In a robot's wrist, a small shaft takes power from a toothed belt to a mitre gear. Distances run from the gear pair's meeting point, along the shaft. The gear has an 8 mm bore, its back is at 30, and its key's middle is at 24. A spacer fills 30 to 33. Two ball bearings, 8 x 22 x 7, sit at 33 to 40 and 50 to 57, and a lip seal for an 8 mm shaft follows to 64. The belt pulley, 8 mm bore, starts at 66, with its key's middle at 72 and the belt's at 80. Both hubs have 3 mm keyways. The other gear's shaft crosses ahead, so stay beyond 10. Torque reaches 1 N m, belt pull about 150 N, speed 4,500 rpm. There's grease on the gear side. 800 a year.

Bought gear, pulley, seal and bearings all have 8 mm bores, so the shaft is 8 mm nearly throughout and runs from 12 to 85. The only larger part is an 11 mm collar from 40 to 50, which keeps the two bearings apart.

The belt pulls on an overhang of about 26 mm from the middle of the outer bearing. That is 4 N m, or 79 MPa in an 8 mm section, so plain C45 is strong enough. It is too soft for the seal, though: at 4,500 rpm the lip rubs at 1.9 m/s and wants a track of at least 45 HRC, while plain C45 has only about 200 HB, under 20 HRC. On plain steel the lip would wear a groove and let grease through to the belt. So the shaft is induction hardened from 57 to 64, to at least 45 HRC, before it is ground.

Bearing seats and the seal's track are ground to 8.007 for a tight fit. The ends are 7.98, so gear and pulley slide on. Each end has a milled keyway, 10 long and 1.8 deep, with its middle at 24 and 72. Both point the same way, so they are cut in one clamping.

The part in FreeCAD (millimetres):

```python
"""Cross shaft."""

import FreeCAD as App
import Part
from FreeCAD import Vector

LEAD = 0.5
TIGHT = 0.01
PULLEY_X = 66
TRUNNION_IN = 33
CROSS_SEAL_X = 57
SMALL_KEY_DEPTH, HUB_KEY_Z = 1.8, 6  # a key's middle from the back of its pulley or gear
MITRE_BACK = 30


def revolved(profile):
    """Turns a half section given as (diameter, z) about z."""
    points = [Vector(d / 2, 0, z) for d, z in profile]
    section = Part.Face(Part.makePolygon(points + points[:1]))
    return section.revolve(Vector(0, 0, 0), Vector(0, 0, 1), 360)


def keyway(length, width):
    """A round-ended face in the YZ plane, long in z."""
    r, h = width / 2, (length - width) / 2
    return Part.Face(Part.Wire([
        Part.LineSegment(Vector(0, r, -h), Vector(0, r, h)).toShape(),
        Part.Arc(Vector(0, r, h), Vector(0, 0, h + r), Vector(0, -r, h)).toShape(),
        Part.LineSegment(Vector(0, -r, h), Vector(0, -r, -h)).toShape(),
        Part.Arc(Vector(0, -r, -h), Vector(0, 0, -h - r), Vector(0, r, -h)).toShape(),
    ]))


def key_seats(*along):
    """Keyways for 3 x 3 keys in a shaft of 8, to suit the hubs' 3 mm keyways."""
    seat = keyway(10, 3 - TIGHT).extrude(Vector(SMALL_KEY_DEPTH, 0, 0))
    return [seat.translated(Vector(8 / 2 - SMALL_KEY_DEPTH, 0, z)) for z in along]


CROSS_SEAT = 8 + 0.7 * TIGHT  # k5
# The seal's track, from 57 to 64, is induction hardened to at least 45 HRC before grinding
CROSS_SHAFT = [
    (0, 12),
    (7.98 - 2 * LEAD, 12),
    (7.98, 12 + LEAD),
    (7.98, TRUNNION_IN - 1),
    (CROSS_SEAT, TRUNNION_IN),
    (CROSS_SEAT, TRUNNION_IN + 7),
    (11, TRUNNION_IN + 7),
    (11, CROSS_SEAL_X - 7),
    (CROSS_SEAT, CROSS_SEAL_X - 7),
    (CROSS_SEAT, CROSS_SEAL_X + 7),
    (7.98, CROSS_SEAL_X + 8),
    (7.98, PULLEY_X + 19 - LEAD),
    (7.98 - 2 * LEAD, PULLEY_X + 19),
    (0, PULLEY_X + 19),
]
CROSS_SHAFT_CUTS = key_seats(MITRE_BACK - HUB_KEY_Z, PULLEY_X + HUB_KEY_Z)

piece = revolved(CROSS_SHAFT)
for cut in CROSS_SHAFT_CUTS:
    piece = piece.cut(cut)

result = piece
Part.show(result)
```
